A robot vacuum looks ahead through its bumper with infrared light. Design the window, which also carries the sensor boards.

Datum: body centre, heights from the floor. The opening in the bumper, seen from ahead, is 210 mm wide, from z 55 to 69, with 3 mm corners. The bumper's face has a radius of 152 there and leans in by 0.75° going up; its wall is 2 mm.

Two boards, 24 x 6 x 1, face outward at 32° left and right of straight ahead, backs at radius 144.6. One of 44 x 14 x 1 faces straight ahead, back at y 140.5. All three stand on z 58 and go in before the window meets the bumper. Behind you, stay outside radius 142.5, except within 28 mm of the middle, where you may go back to y 134. More than 100 mm from the middle, stay outside radius 148: a rib of the body comes close on each side when the bumper is pushed in. Stay above z 53 too, as the spring that presses the bumper forward bears on its wall just below.

It meets furniture many times a day. The electronics should not show. 200,000 a year.

It has to pass infrared, hide the boards and take knocks, so it is injection-moulded in PC, dyed dark but clear to infrared.

The front fills the opening with 0.1 mm all round and follows the bumper's face, so nothing catches on furniture. Behind the wall a flange laps the edge by about 2 mm on all sides. A blow pushes the window back, so the flange needs glue to hold it; the lap gives the glue its area.

The boards stand in slots between small posts on the back, so their aim comes from the mould and not from assembly. Each slot is 1.1 mm wide for a 1 mm board and holds 1.2 mm of each end, which leaves the face free for parts. The slots are open at the top and have a floor at z 58: boards drop in and get a touch of glue. The posts end at z 64.

The model, in CadQuery:

```python
"""Bumper window."""

from math import radians, tan
import cadquery as cq

WALL = 2
DRAFT = 0.75
RIB_DRAFT = 0.6
BUMPER_R = 152.5
BUMPER_Z = (21.2, 77.7)
WINDOW_X, WINDOW_Z, EYE_ANGLES, EYE_R, EYE_Z = 105, (55, 69), (58, 122), 144.6, 58
NOSE_BOARD = (44, 14, 1)
NOSE_BOARD_R = 140.5
IR_BOARD = (24, 6, 1)
SIDES = (1, -1)


def spun(points):
    """A profile of (radius, z) revolved about Z."""
    return cq.Workplane("XZ").polyline(points).close().revolve(360, (0, 0, 0), (0, 1, 0))


def bumper_r(z):
    return BUMPER_R - (z - BUMPER_Z[0]) * tan(radians(DRAFT))


def window_opening(grow, near, far):
    low, high = WINDOW_Z
    return (
        cq.Workplane("XY")
        .box(2 * (WINDOW_X + grow), far - near, high - low + 2 * grow)
        .edges("|Y")
        .fillet(3)
        .translate((0, (near + far) / 2, (low + high) / 2))
    )


def inside(z):
    return bumper_r(z) - WALL - 0.05


# Dark infrared window; slots on its back hold the nose board and the two proximity boards
low, high = WINDOW_Z
part = spun(
    [(inside(low) - 1, low), (bumper_r(low), low), (bumper_r(high), high), (inside(high) - 1, high)]
).intersect(window_opening(-0.1, 60, BUMPER_R + 1))

flange = spun(
    [
        (inside(low) - 1.7, low - 1.8),
        (inside(low), low - 1.8),
        (inside(low), low),
        (inside(high + 2), high + 2),
        (inside(high + 2) - 1.3, high + 2),
    ]
).intersect(
    cq.Workplane("XY", origin=(0, 0, low - 2))
    .center(0, (BUMPER_R + 5) / 2)
    .rect(2 * (WINDOW_X + 2), BUMPER_R + 5)
    .extrude(high - low + 5, taper=DRAFT)
)
part = part.union(flange)

for a, r, (length, _, thick) in [*[(a, EYE_R, IR_BOARD) for a in EYE_ANGLES], (90, NOSE_BOARD_R, NOSE_BOARD)]:
    reach = (inside(low) ** 2 - (length / 2 + 2) ** 2) ** 0.5 - 0.7
    ribs = (
        cq.Workplane("XY", origin=(0, 0, low + 1))
        .pushPoints([((r - 1.4 + reach) / 2, way * (length / 2 + 0.2)) for way in SIDES])
        .rect(reach - r + 1.4, 2.8)
        .extrude(EYE_Z + IR_BOARD[1] - low - 1, taper=1)
        .rotate((0, 0, 0), (0, 0, 1), a)
    )
    # The slot widens towards its open top
    grow = 0.05 + (high - EYE_Z) * tan(radians(RIB_DRAFT))
    slot = (
        cq.Workplane("XY", origin=(0, 0, high))
        .center(r + thick / 2, 0)
        .rect(thick + 2 * grow, length + 2 * grow)
        .extrude(EYE_Z - high, taper=RIB_DRAFT)
        .rotate((0, 0, 0), (0, 0, 1), a)
    )
    part = part.union(ribs).cut(slot)

result = part
```
